We need the lid over the battery and autopilot of a survey drone, opened before every flight. 100 a year.

Datum: the flat seat round the opening, on the centreline, y aft from the wing's leading edge. The opening runs from y -138 to 152. Its front end is square to the seat; its rear end leans aft 22° and meets the seat in an 18 mm radius. The rim under the lid's sides is 6 mm foam; its inner edge at the seat runs from x ±56.5 at y 5 to x ±55.7 at y 45. The lid continues the body's faceted skin: up to 129 mm wide at the seat, with its crown 8 mm above the seat in front, 29 mm at y 55 and 24 mm at the rear.

Magnets 8 x 3 mm lie flush in the seat at x ±16, y -127 and 144. A grip with a 5.6 mm peg goes in at y 126. Below, a battery plug rises 12 mm above the seat (x ±15, y -70 to -15), leads 16 mm (x ±30, y 60 to 130), and a cable tie 15 mm (x -44 to -34, y 44). The battery's own leads run through the tie, up to 11 mm above the seat (x -43 to -38, y -91 to 64), then turn inboard. The battery may sit up to 25 mm further aft, which takes its plug to y 10 and 13 mm above the seat. Cruise suction is about 6 N.

Suction of 6 N is little, so the lid should be light and follow the skin. I mould it in the same foam as the body, with a 4.5 mm wall. That leaves about 20 mm of height where the leads need 16.

The hollow stops at y -117 and 135, so both ends stay solid for the magnets. Four 8.1 mm pockets take magnets that face those in the seat. The front ones stand 0.5 mm proud of the foam. The rear ones lie where the underside already curves up: they stand 0.5 mm proud at their front edge and 2.6 mm at their rear edge, where the pocket is only 0.4 mm deep, so its whole floor must be glued. The pairs touch, carry the lid and set the same 0.5 mm gap that I leave round its edge, but for 0.6 mm at the raked end.

Magnets resist sliding poorly, so two keys, 8 x 40 mm, drop 5 mm below the seat inside the opening's rim. The foam above them is left solid. They lie at x ±47 to ±55, 0.7 mm clear of the rim at y 45 and 1.5 mm at y 5, so the lid can slip no more than 0.7 mm sideways; 2 mm further in, it could slip 2.7 mm. The hollow's ends and the keys' sides are up to 21 mm high, and square to the seat they would grip the mould's core. They lean 2° to let it out, and their sizes hold at the seat. The grip's hole is drilled in a jig after moulding, 5.8 mm wide and right through the wall, which gives the peg a glue line all round.

The part in CadQuery (millimetres):

```python
"""Hatch, as it sits in the aircraft: x to port, y aft from the wing's leading edge, z up from the ground.

The seat is the plane SEAT, at z 216 where y is 0 and falling 3.3 degrees aft. The grip's hole is upright, not square to it.
"""

import math
import cadquery as cq

FIT = 0.1  # glue line or sliding play, a side
SEAM = 0.5  # gap round the hatch
TAPER = math.tan(math.radians(2))  # draft on what the foam mould's core forms
POD = [
    (-299, 200.5, 1.5, 200, 2.5, 197, 2.5, 186, 1.5, 183, 182.5),
    (-285, 204, 9, 203, 11, 200, 11, 183, 5, 164, 163),
    (-260, 211, 20, 209, 25, 205, 26, 179, 17, 152, 150),
    (-195, 224, 33, 222, 46, 212, 48, 172, 34, 135, 132),
    (-140, 232, 43, 229, 60, 215, 61, 167, 42, 122, 119),
    (-90, 238, 47, 235, 66, 214, 68, 163, 45, 113, 110),
    (-20, 243, 46, 240, 70, 210, 72, 157, 47, 105, 102),
    (55, 242, 43, 239, 69, 205, 71, 154, 46, 104, 101),
    (140, 233, 31, 231, 57, 201, 60, 154, 38, 119, 116),
    (215, 221, 21, 219, 46, 196, 48, 153, 28, 132, 129),
    (300, 207, 15, 206, 27, 193, 28, 158, 17, 146, 144),
    (390, 198, 14, 197, 19, 191, 19, 165, 13, 158, 156),
]
POD_END = POD[-1][0]
CREASE = 4  # how far a crease is rounded
SEAT_ANGLE = -3.3
SEAT = cq.Plane((0, 0, 216), (1, 0, 0), (0, 0, 1)).rotated((SEAT_ANGLE, 0, 0))  # the hatch lies on it
HATCH_Y, HATCH_WALL, HATCH_CORNER, HATCH_RAKE = (-138, 152), 4.5, 18, 22
HATCH_MAGNETS, HATCH_ROOM, HATCH_KEY = [(x, y) for y in (-127, 144) for x in (16, -16)], (-117, 135), ((47, 55), (5, 45))
MAGNET_D, MAGNET_H = 8, 3
FIN_Y = 126
FIN_PEG = 5.6


def between(rows, at):
    """The row at a station, on curves through the given rows that never overshoot them."""
    k = max(0, min(len(rows) - 2, sum(row[0] <= at for row in rows) - 1))
    step = rows[k + 1][0] - rows[k][0]
    t = (at - rows[k][0]) / step

    def slope(j, i):
        p, q = ((rows[n + 1][i] - rows[n][i]) / (rows[n + 1][0] - rows[n][0]) for n in (max(j - 1, 0), min(j, len(rows) - 2)))
        return 2 * p * q / (p + q) if p * q > 0 else 0

    return (at, *((1 + 2 * t) * (1 - t) ** 2 * rows[k][i] + t * t * (3 - 2 * t) * rows[k + 1][i] + step * t * (1 - t) * ((1 - t) * slope(k, i) - t * slope(k + 1, i))
                  for i in range(1, len(rows[0]))))


def stations(first, last, count, crowd=1.0):
    """Stations from first to last; crowd over 1 packs them toward the first."""
    return [first + (last - first) * (k / (count - 1)) ** crowd for k in range(count)]


def drafted(x, y, z, way):
    """A block by its spans on the seat; upward it widens (way 1) or narrows (-1)."""
    low, high = (way * TAPER * level for level in z)

    def prism(span, x_dir, normal):
        first, last = span
        return (
            cq.Workplane(cq.Plane(SEAT.origin, x_dir, normal))
            .polyline([(first - low, z[0]), (last + low, z[0]), (last + high, z[1]), (first - high, z[1])])
            .close()
            .extrude(200, both=True)
        )

    return prism(x, SEAT.xDir, -SEAT.yDir).intersect(prism(y, SEAT.yDir, SEAT.xDir))


def creases(rows, y, wall=0):
    """Corners (x, z) of a faceted section from crown round to keel, on the outside or a wall further in."""

    def outside(at):
        _, crown, *middle, keel = between(rows, at)
        return [cq.Vector(0, crown), *(cq.Vector(*middle[k:k + 2]) for k in range(0, 8, 2)), cq.Vector(0, keel)]

    here, ahead = outside(y), outside(y - 1)
    if not wall:
        return here
    lines = []
    for k in range(5):
        way = (here[k + 1] - here[k]).normalized()
        inward = cq.Vector(way.y, -way.x)
        taper = inward.dot(here[k] + here[k + 1] - ahead[k] - ahead[k + 1]) / 2
        lines.append((here[k] + inward * (wall * math.hypot(1, taper)), way))
    centre = (cq.Vector(0, 0), cq.Vector(0, 1))
    lines = [centre, *lines, centre]
    return [p + u * ((q - p).cross(v).z / u.cross(v).z) for (p, u), (q, v) in zip(lines, lines[1:])]


def faceted(rows, ys, wall=0):
    """A body with rounded creases, lofted through its sections at ys."""
    wires = []
    for y in ys:
        half = creases(rows, y, wall)
        corners = [cq.Vector(p.x, y, p.y) for p in half] + [cq.Vector(-p.x, y, p.y) for p in half[-2:0:-1]]
        bends = []
        for k, corner in enumerate(corners):
            arms = [corners[(k + step) % len(corners)] - corner for step in (-1, 1)]
            before, after = (corner + arm.normalized() * (CREASE * math.tanh(0.35 * arm.Length / CREASE)) for arm in arms)
            bends.append((before, corner, after))
        edges = []
        for bend, following in zip(bends, bends[1:] + bends[:1]):
            edges += [cq.Edge.makeBezier(list(bend)), cq.Edge.makeLine(bend[2], following[0])]
        wires.append(cq.Wire.assembleEdges(edges))
    return cq.Workplane(obj=cq.Solid.makeLoft(wires))


def hatch_zone(gap=0):
    front, back = HATCH_Y[0] + gap, HATCH_Y[1] - gap
    return (
        cq.Workplane(cq.Plane(SEAT.origin, SEAT.yDir, SEAT.xDir))
        .polyline([(front, gap), (back, gap), (back + 60 * math.tan(math.radians(HATCH_RAKE)), 60), (front, 60)])
        .close()
        .extrude(100, both=True)
        .edges(cq.selectors.NearestToPointSelector(SEAT.toWorldCoords((0, back, gap)).toTuple()))
        .fillet(HATCH_CORNER - gap)
    )


def hatch_outside():
    hatch = faceted(POD, stations(POD[0][0], POD_END, 26, 1.5)).intersect(hatch_zone(SEAM))
    (x0, x1), ys = HATCH_KEY
    for xs in ((x0, x1), (-x1, -x0)):  # keys drop inside the pod's rim
        hatch = hatch.union(drafted(xs, ys, (-5, 3), 1))
    return hatch


def hatch_inside():
    """Room for battery and autopilot, and the magnets' pockets."""
    room = faceted(POD, stations(HATCH_Y[0], HATCH_Y[1], 10), HATCH_WALL)
    room = room.intersect(drafted((-80, 80), HATCH_ROOM, (-1, 60), -1))
    (x0, _), ys = HATCH_KEY
    for xs in ((x0, 80), (-80, -x0)):
        room = room.cut(drafted(xs, ys, (-2, 60), 1))
    magnets = (
        cq.Workplane(SEAT)
        .workplane(offset=-1)
        .pushPoints(HATCH_MAGNETS)
        .circle((MAGNET_D + FIT) / 2)
        .extrude(MAGNET_H + 1)
    )
    return room.union(magnets)


# for the grip's peg, ending in the drill's point
peg_d, peg_depth = FIN_PEG + 2 * FIT, 9
peg_hole = (
    cq.Workplane("XZ", origin=(0, FIN_Y, 236))
    .polyline([(0, 0), (peg_d / 2, 0), (peg_d / 2, -peg_depth), (0, -peg_depth - 0.3 * peg_d)])
    .close()
    .revolve(360, (0, 0, 0), (0, 1, 0))
)

result = hatch_outside().cut(hatch_inside()).cut(peg_hole)
```
